A microscope's zoom slide is raised 39.8 mm by a plastic rack 12 mm wide, with module 0.5 teeth of 20 degrees, and needs a wheel on the cross shaft to drive it. Two screw recesses, 4.8 mm across, interrupt the middle of the rack's teeth and pass the wheel as the slide moves. The shaft is 5.5 mm thick, its axis lies 11 mm from the rack's pitch line, and it has a 2.5 mm cross hole in line with the rack's middle; from the setting in which this hole points at the rack, it turns 92 degrees one way and 115 degrees the other. Along the shaft 19 mm is free on each side of the rack's middle, the tooth force is at most 70 N mm / 11 mm = 6.4 N, and 2,500 wheels a year must run smoothly by hand at 10 to 40 C.

With the pitch line 11 mm from the shaft, module 0.5 gives 2 x 11 / 0.5 = 44 teeth. The load is small: where a screw recess leaves only 12 - 4.8 = 7.2 mm of the rack's tooth in contact, it makes 6.4 / (7.2 x 0.5 x 0.4) = 4.4 MPa at the tooth root. Acetal carries that easily and runs quietly, so I hob the wheel from a turned acetal blank.

It is as wide as the rack, 12 mm, and has no hub. A spring pin through the middle of the toothed width holds it to the shaft. The wheel never makes a full turn, so some teeth never meet the rack. The 2.5 mm pin hole enters there, 180 - 115 = 65 degrees beyond the last tooth in use. It ends about 7 mm past the axis, so the working teeth on the far side stay whole.

The bore is 5.52 mm, a close sliding fit that keeps the teeth running true.

The model, in CadQuery:

```python
"""Zoom pinion."""

from math import acos, cos, pi, radians, sin, tan
import cadquery as cq

ZOOM_KNOB = dict(bore=5.52)
ZOOM_M = 0.5
ZOOM_TEETH = 44
ZOOM_RACK_W = 12


def hole_form(x, d, depth):
    """It ends in the drill's point."""
    return (
        cq.Workplane("XY")
        .polyline([(x - 0.6, 0), (x - 0.6, d / 2), (x + depth, d / 2), (x + depth + 0.3 * d, 0)])
        .close()
        .revolve(360, (0, 0), (1, 0))
    )


def gear(module, teeth, width):
    """Involute teeth of 20 degrees, with a gap on +x."""
    pitch = module * teeth / 2
    base, root, tip = pitch * cos(radians(20)), pitch - 1.25 * module, pitch + module
    involute = lambda r: tan(acos(min(base / r, 1))) - acos(min(base / r, 1))
    half = lambda r: (pi / 2 + 0.1) / teeth - involute(pitch) + involute(r)
    flank = [(r * cos(half(r)), r * sin(half(r))) for r in (root, pitch, tip + 0.1)]
    lower = [(x, -y) for x, y in flank]
    gap = (
        cq.Workplane("XY")
        .moveTo(*flank[0])
        .threePointArc(flank[1], flank[2])
        .lineTo(*lower[2])
        .threePointArc(lower[1], lower[0])
        .close()
        .extrude(width / 2, both=True)
        .val()
    )
    gaps = cq.Workplane("XY").polarArray(0, 0, 360, teeth).eachpoint(lambda loc: gap.moved(loc))
    return cq.Workplane("XY").circle(tip).extrude(width / 2, both=True).cut(gaps)


ZOOM_PIN = hole_form(-11.5, 2.5, 18.5)
blank = gear(ZOOM_M, ZOOM_TEETH, ZOOM_RACK_W)

result = (
    blank.faces(">Z")
    .workplane(origin=(0, 0, 0))
    .hole(ZOOM_KNOB["bore"])
    .cut(ZOOM_PIN)
)
```
